Background: a lever lifts this part against a spring to open a water tap. Heights are from the shank's axis, tap shut.
- Bottom: carries a soft cup, with a socket 5.8 mm wide from −2 to 0.5 mm and a 3.6 mm neck above. The cup's inside then widens from 11.5 mm at 2 mm to 15.4 mm at 3.4 mm and needs backing.
- Spring: 11.5 mm outside, 9.5 mm inside, from 4 to 19 mm; 16 N shut, 22 N at most.
- Guide: 7.2 mm hole with flats 5.4 mm apart, from 17 to 21.5 mm. It must keep the lever facing forward.
- Lever: turns on a 2.5 mm pin at 26.2 mm, held tight in this part. The lever's slot is 5.4 mm wide and closes 5 mm above the pin; its tip is 30 mm above.
- The lever's cam lifts up to 3.9 mm. Forced further, the part must stop before 5 mm.
- 100,000 a year, 15,000 draws each.

It slides at every draw and grips a pressed pin, so it is acetal, which has low friction and is strong enough for a slim rod. It is injection moulded, parted along its axis, with the pin's eye along the pull.

The rod is 7 mm across with flats 5.2 mm apart; they key it in the guide and fit the lever's slot. A 6 mm knob under a 3.6 mm waist snaps into the cup. Above it a plate widens to 15.2 mm, backs the cup and carries the spring, which a 9.3 mm spigot centres.

A collar with its top at 12.3 mm meets the guide after 4.7 mm of lift, 0.8 mm beyond the cam's peak. Below the guide a 2 mm slot cores out the rod.

The weak direction is across the flats. A 50 N sideways push on the lever, 34.7 mm above the guide, gives 50 × 34.7 / 25.6 = 68 MPa, about yield.

The model, in FreeCAD:

```python
"""Stem."""

import FreeCAD as App
import Part
from FreeCAD import Vector

CUP_WALL = 0.7
NOSE_R = 5.75
KNEE_R = 8.4
KNOB_R, KNOB_Z, WAIST_R, WAIST_Z, PLATE_Z, SPRING_Z = 3, -2, 1.8, 0.5, 2, 4
STEM_R = 3.5
STEM_W = 5.2
EYE_TOP = 3.5
PIN_D = 2.5
SPRING_WIRE = 1
SPRING_OD = 11.5
BOSS_TOP = 21.5
SPIGOT_R, SPIGOT_Z = SPRING_OD / 2 - SPRING_WIRE - 0.1, SPRING_Z + 1  # centres the lower end of the spring
GUIDE_Z, LIFT = 17, 4.7  # the stem's collar meets the bonnet's guide, 0.8 above the cam's highest lift
HEEL = 4.2
LEVER_PLAY = 0.5  # under the upright lever: more than the tolerances add up to, so that the spring loads the seat
PIVOT_Z = BOSS_TOP + LEVER_PLAY + HEEL

plate_r = KNEE_R - CUP_WALL - 0.1  # it backs the cup's knee, which guides the stem's lower end in the chamber
profile = [
    (0, KNOB_Z), (WAIST_R - 0.2, KNOB_Z), (KNOB_R, KNOB_Z + 1.7), (KNOB_R, WAIST_Z), (WAIST_R, WAIST_Z), (WAIST_R, PLATE_Z),
    (NOSE_R, PLATE_Z), (plate_r, PLATE_Z + 1.4), (plate_r, SPRING_Z),
    (SPIGOT_R, SPRING_Z), (SPIGOT_R - 0.2, SPIGOT_Z), (0, SPIGOT_Z),
]
points = [Vector(r, 0, z) for r, z in profile]
foot = Part.Face(Part.makePolygon(points + points[:1])).revolve(Vector(0, 0, 0), Vector(0, 0, 1), 360)
collar = Part.makeCylinder(SPIGOT_R - 0.4, 2, Vector(0, 0, GUIDE_Z - LIFT - 2))

pin_hole = Part.makeCylinder(PIN_D / 2, 2 * STEM_W, Vector(-STEM_W, 0, PIVOT_Z), Vector(1, 0, 0))
slot_z = (SPIGOT_Z + GUIDE_Z - LIFT) / 2 + 0.5  # cored out below the guide
slot_r = 1
low = slot_z - (GUIDE_Z - LIFT - SPIGOT_Z) / 2 + slot_r
high = slot_z + (GUIDE_Z - LIFT - SPIGOT_Z) / 2 - slot_r
a, b = Vector(-STEM_W, slot_r, low), Vector(-STEM_W, slot_r, high)
c, d = Vector(-STEM_W, -slot_r, high), Vector(-STEM_W, -slot_r, low)
outline = Part.Wire([
    Part.LineSegment(a, b).toShape(),
    Part.Arc(b, Vector(-STEM_W, 0, high + slot_r), c).toShape(),
    Part.LineSegment(c, d).toShape(),
    Part.Arc(d, Vector(-STEM_W, 0, low - slot_r), a).toShape(),
])
slot = Part.Face(outline).extrude(Vector(2 * STEM_W, 0, 0))

stem = Part.makeCylinder(STEM_R, PIVOT_Z + EYE_TOP - SPRING_Z, Vector(0, 0, SPRING_Z))
stem = stem.makeFillet(2, [e for e in stem.Edges if e.BoundBox.ZMin > PIVOT_Z])
stem = stem.common(Part.makeBox(STEM_W, 4 * STEM_R, 2 * PIVOT_Z, Vector(-STEM_W / 2, -2 * STEM_R, 0)))
stem = stem.multiFuse([foot, collar]).cut(pin_hole).cut(slot).removeSplitter()

result = stem
Part.show(result)
```
